- The fixed mast's upper cross member, from which the lifting tackle hangs.
- Ends: two upright flats, 30 mm high, with inner faces 332 mm apart. They cover the bar's ends and are welded all round.
- Loads, from the left flat: 1,920 N down at 90 mm (a sheave) and 960 N down at 107 mm (the rope's fixed end), with the winch at its rated pull. Its short peak is about half as much again.
- Three lugs of 3 mm plate carry these loads. They are welded underneath, with feet 30 mm long from front to back.
- 300 a year, outdoors and wet.

All three rope falls hang on this bar, 2,880 N in total at about 96 mm from one end. With hinged ends the bending is 2,880 × 96 × 236 / 332 = 196 N m.

A 30 mm square S235 tube with a 1.2 mm wall has 1,276 mm³, so it sees 154 MPa. At the winch's peak, hinged ends would bring that to about 235 MPa, right at yield; the welded ends lower it. A 20 mm tube of the same wall has 534 mm³ and would see 367 MPa, well past yield. The 30 mm size also matches the flats' height and gives the lugs' feet the bar's full width.

It is sawn square to 332 mm. Since the flats close both ends, hot gas would blow through the last weld, so a 3 mm vent is drilled in the middle of the underside, where rain does not enter.

CAD program (build123d, mm):

```python
"""Top bar."""

from build123d import *

WALL = 1.2
TUBE_R = 2  # corner radius of all square tubes
ARM = 30
MAST_HALF = 166
SMALL_HOLE = 3


def rod(d, start, way, length):
    return Solid.make_cylinder(d / 2, length, Plane(start, z_dir=way))


def drill(d, points, way, depth):
    """Holes from each point along a direction."""
    add([rod(d, p, way, depth) for p in points], mode=Mode.SUBTRACT)


def tube(w, h, length, wall=WALL):
    """Square tube along z from 0."""
    with BuildPart() as part:
        with BuildSketch():
            RectangleRounded(w, h, TUBE_R)
            RectangleRounded(w - 2 * wall, h - 2 * wall, TUBE_R - wall, mode=Mode.SUBTRACT)
        extrude(amount=length)
    return part.part


with BuildPart() as bar:
    add(tube(ARM, ARM, 2 * MAST_HALF))
    drill(SMALL_HOLE, [(0, 0, MAST_HALF)], (0, -1, 0), ARM)  # vent for welding, underneath

result = bar.part
```
